A see-through orange antenna turns on the left ear of a toy robot; children flick it back and forth. Datum: the ear axis, x rearward, y up, and z outward from a plane 0.2 mm off the ear's pad, which has radius 12.3.

Fixed cheeks on the pad, 11.6 across, reach z 4.0. Beyond them, springing stems need a clear bore of radius 5.4. The visor covers the joint from z 6.4 outward.

With the antenna upright, a sprung tooth of radius 6.45 points to 189° (from x, toward y). It should click every 20°. A fixed lug stands from 21° to 42°, between radius 7.8 and 10.6 (its far corner), up to z 2.2. Travel is 30° forward and 70° back.

The robot's height leaves 60 mm above the axis. The click holds 0.01 N m. It must survive an 850 mm drop and have no sharp edges. We need 100,000 of this hand a year.

Clear, and tough enough to be dropped, means polycarbonate, injection moulded.

The hub has radius 12, to match the pad, and is 6 thick, which leaves 0.4 under the visor. Its bore is 11.8 for the first 4.4 mm, where it runs on the cheeks, and 10.8 beyond, which keeps the stems free.

Eighteen notches round the bore reach radius 6.45 and give the 20° clicks. They start at 189°, so upright is a resting place.

The fin rises to 43.9. At that lever the 0.01 N m click gives way to about 0.23 N, a light flick, while the antenna's own weight cannot move it.

Hub and fin are hollow toward the head, with 1.2 walls, so the clear plastic stays even and no core is needed from the side. Two ribs in the hub's hollow meet the fixed lug at 30° forward and 70° back. The fin's outer edges are rounded to 0.75. Fingers also reach its open rim above the head, where a square rim would miss the call for no sharp edges, so both edges of the rim are rounded to 0.3. That leaves 0.6 of the 1.2 wall flat between them. Along the fin the mould parts where the outer round ends, 0.3 from the rim, and still needs no core from the side.

The model, in FreeCAD:

```python
"""Left antenna. z runs outward from the head's ear pad."""

import math
import FreeCAD as App
import Part
from FreeCAD import Vector

CORE_DRAFT = 0.6
CLICK = 20
NOTCH_FLANK = 45
RIB_DRAFT = 0.5
HEAD_PITCH = 21
ANTENNA_RANGE = (-70, 30)
EAR_X = 39.6
EAR_LUG = (7.8, 10.2)
EAR_LUG_W = 3
EAR_ROOT_D = 11.6
EAR_ROOT_X = 43.8
ANTENNA_NOTCH_R, ANTENNA_CLICK_AT = 6.45, 168
ANTENNA_X, ANTENNA_T, ANTENNA_R, ANTENNA_BORE, ANTENNA_EDGE = EAR_X + 0.2, 6, 12, 10.8, 0.75
ANTENNA = [(-4.5, 8), (8.2, 8), (8.3, 15.6, 6), (5.3, 26.3, 6), (6.8, 39.3, 3), (3, 43.9, 1.5), (0, 43.5, 1)]
ANTENNA_RIM = 0.3  # round on both edges of the fin's open rim, which fingers reach
ORIGIN, X, Z = Vector(0, 0, 0), Vector(1, 0, 0), Vector(0, 0, 1)


def tan(degrees):
    return math.tan(math.radians(degrees))


def outline(corners, inset=0.0, z=0.0):
    """A closed outline through corners (x, y) or (x, y, radius), moved inward by inset."""
    points = [Vector(c[0], c[1], z) for c in corners]
    if sum(a.x * b.y - a.y * b.x for a, b in zip(points, points[1:] + points[:1])) < 0:
        return outline(corners[::-1], inset, z)
    runs = []
    for k, (point, corner) in enumerate(zip(points, corners)):
        come = (point - points[k - 1]).normalize()
        go = (points[(k + 1) % len(points)] - point).normalize()
        turn = math.atan2(come.cross(go).z, come.dot(go))
        inward = Vector(-come.y - go.y, come.x + go.x, 0).normalize()
        point = point + inward * (inset / math.cos(turn / 2))
        radius = max(corner[2] - math.copysign(1, turn) * inset, 0.2) if len(corner) > 2 and corner[2] else 0
        reach = radius * abs(math.tan(turn / 2))
        middle = point + inward * math.copysign(radius / math.cos(turn / 2) - radius, turn)
        runs.append((point - come * reach, middle, point + go * reach, radius))
    edges = []
    for k, (start, middle, end, radius) in enumerate(runs):
        if radius:
            edges.append(Part.Arc(start, middle, end).toShape())
        edges.append(Part.LineSegment(end, runs[(k + 1) % len(runs)][0]).toShape())
    return Part.Wire(edges)


def rectangle(x0, x1, y0, y1):
    return [(x0, y0), (x1, y0), (x1, y1), (x0, y1)]


def prism(corners, z0, z1, draft):
    """The outline at z0, extruded to z1 and narrowing on its way."""
    return Part.makeLoft([outline(corners, 0, z0), outline(corners, abs(z1 - z0) * tan(draft), z1)], True, True)


def turned(corners, start=0):
    """The outline (radius, z) revolved about z, with its seam at the angle start."""
    face = Part.Face(outline(corners)).rotated(ORIGIN, X, 90)
    return face.revolve(ORIGIN, Z, 360).rotated(ORIGIN, Z, start)


def notch(r, depth, angle, z0, z1, draft):
    """A V along z at that angle. Its point lies at radius r, and it opens over depth: outward if that is positive."""
    half = abs(depth) * tan(NOTCH_FLANK)
    return prism([(r, 0), (r + depth, half), (r + depth, -half)], z0, z1, draft).rotated(ORIGIN, Z, angle)


def pin_eye(d, mouth, end, start):
    """A cored bore that narrows to d at its end, with its lead-in."""
    r = d / 2 + (end - mouth) * tan(CORE_DRAFT)
    return turned([(0, mouth - 1), (r + 0.5, mouth - 1), (r + 0.5, mouth), (r - 0.6 * tan(CORE_DRAFT), mouth + 0.6), (d / 2, end), (0, end)], start)


def boss(top, root, d, start):
    length = root - top
    cone = Part.makeCone(d / 2, d / 2 + length * tan(CORE_DRAFT), length, Vector(0, 0, top))
    return cone.rotated(ORIGIN, Z, start)


def antenna_fin(inset, low, high):
    """The fin, or with an inset its hollow. Toward z = 0 the rim's round narrows the fin and widens the hollow, in three facets within 0.01 of the arc."""
    side = -1 if inset else 1
    turns = [math.radians(a) for a in (0, 30, 60, 90)]
    rows = [(side * ANTENNA_RIM * (1 - math.sin(a)), ANTENNA_RIM * (1 - math.cos(a))) for a in turns] + [(0, high)]
    if inset:
        rows = [(-ANTENNA_RIM, low)] + rows
    return Part.makeLoft([outline(ANTENNA, inset + (z - low) * tan(2) + shift, z) for shift, z in rows], True, True)


def antenna_form(inset, start):
    low = -1 if inset else 0
    hub = turned([(0, low), (ANTENNA_R - inset, low), (ANTENNA_R - 0.2 - inset, ANTENNA_T - inset, 2.4 - inset), (0, ANTENNA_T - inset)], start)
    fin = antenna_fin(inset, low, ANTENNA_T - 0.5 - inset)
    if not inset:
        top = max(fin.Faces, key=lambda f: f.CenterOfMass.z)
        fin = fin.makeFillet(ANTENNA_EDGE, top.Edges)
    return hub.fuse(fin).removeSplitter()


lug = (HEAD_PITCH, HEAD_PITCH + math.degrees(math.atan(EAR_LUG_W / EAR_LUG[0])))
ribs = [
    prism(rectangle(7, ANTENNA_R, *sorted((0, side * 1.1))), 0, ANTENNA_T, -0.5).rotated(ORIGIN, Z, edge - limit)
    for edge, limit, side in zip(lug, ANTENNA_RANGE[::-1], (-1, 1))
]  # stops
depth = EAR_ROOT_X - ANTENNA_X + 0.4
in_rib = lug[0] - ANTENNA_RANGE[1] - 3  # an angle within the first stop
click_at = HEAD_PITCH + ANTENNA_CLICK_AT

hollow = antenna_form(1.2, in_rib).cut([boss(0, ANTENNA_T, 2 * ANTENNA_NOTCH_R + 2.1, in_rib)] + ribs)
antenna = antenna_form(0, 90).cut(hollow)
antenna = antenna.cut([
    pin_eye(EAR_ROOT_D + 0.2, 0, depth, click_at),
    Part.makeCylinder(ANTENNA_BORE / 2, ANTENNA_T - 1, Vector(0, 0, 1)),
])
antenna = antenna.cut([notch(ANTENNA_NOTCH_R, -0.8, click_at + a, depth, 0, -RIB_DRAFT) for a in range(0, 360, CLICK)])

result = antenna.removeSplitter()
Part.show(result)
```
